In a vacuum interrupter, a thin metal bellows lets the moving stem slide while the vacuum holds. Metal vapour from the arc below would damage its folds. This part travels with the stem and protects them.

- Stem: 18 mm, with a collar 26 mm across just under this part.
- Bellows: 32 mm outside, 23 mm inside. Its lower end is sealed to this part, with oil inside the bellows and vacuum outside.
- Surroundings: a fixed can of 40 mm bore, whose mouth begins 1.6 mm above the collar's top face. No touching over the 4.5 mm stroke.
- The joints to stem and bellows must be vacuum-tight.
- Nothing here is joined to the interrupter's ceramic.
- Oil at up to 100 °C; the part passes through a brazing furnace.
- Make 1,800 a year.

A thin round cup is wanted, open toward the bellows. It is spun from 0.8 mm sheet, which needs only a simple former at 1,800 a year. Since it is not joined to the ceramic, it needn't match the ceramic's expansion, and stainless steel 304L will do.

The hole is 18.1 mm, which leaves 0.05 mm all round the stem for the braze. The floor rests on the stem's collar, which also backs it out to 26 mm against the oil's pressure.

The bore is 35.5 mm. With an inside bend of 1.6 mm, the floor stays flat out to 32.3 mm, just enough for the bellows' 32 mm end.

The wall is 10 mm high and 37.1 mm across. It stands 8.4 mm inside the can's mouth when the contacts are closed, and deeper when they open. Vapour must pass a gap of 1.45 mm and turn over the rim before it reaches the folds, and the same gap keeps the cup from touching the can.

The part in build123d (millimetres):

```python
"""Bellows shield."""

import math
from build123d import *

SHELL_T, SHELL_BEND = 0.8, 1.6  # of the spun caps and shields
CERAMIC_D = 52
ELECTRODE_D = 18
BELLOWS_CUP_BORE = 35.5
BELLOWS_CUP_H = 10
BRAZE_GAP = 0.1


def outline(points, plane=Plane.XY):
    """A closed sketch; a third number rounds that corner."""
    with BuildSketch(plane) as flat:
        with BuildLine():
            Polyline(*[p[:2] for p in points], close=True)
        make_face()
        for radius in sorted({p[2] for p in points if len(p) > 2}):
            corners = flat.vertices()
            fillet([min(corners, key=lambda v: math.dist((v.X, v.Y), p[:2])) for p in points if p[2:] == (radius,)], radius)
    return flat.sketch


def section(*points):
    """Half a section as (radius, height), to be revolved about z."""
    return outline(points, Plane.XZ)


hole = ELECTRODE_D + BRAZE_GAP
bore = BELLOWS_CUP_BORE
height = BELLOWS_CUP_H
flanged = False

inner, outer, wide = bore / 2, bore / 2 + SHELL_T, SHELL_BEND + SHELL_T
flange = [(outer, height - SHELL_T, SHELL_BEND), (CERAMIC_D / 2, height - SHELL_T), (CERAMIC_D / 2, height), (inner, height, wide)]
rim = flange if flanged else [(outer, height), (inner, height)]
with BuildPart() as p:
    revolve(section((hole / 2, 0), (outer, 0, wide), *rim, (inner, SHELL_T, SHELL_BEND), (hole / 2, SHELL_T)), Axis.Z)

result = p.part
```
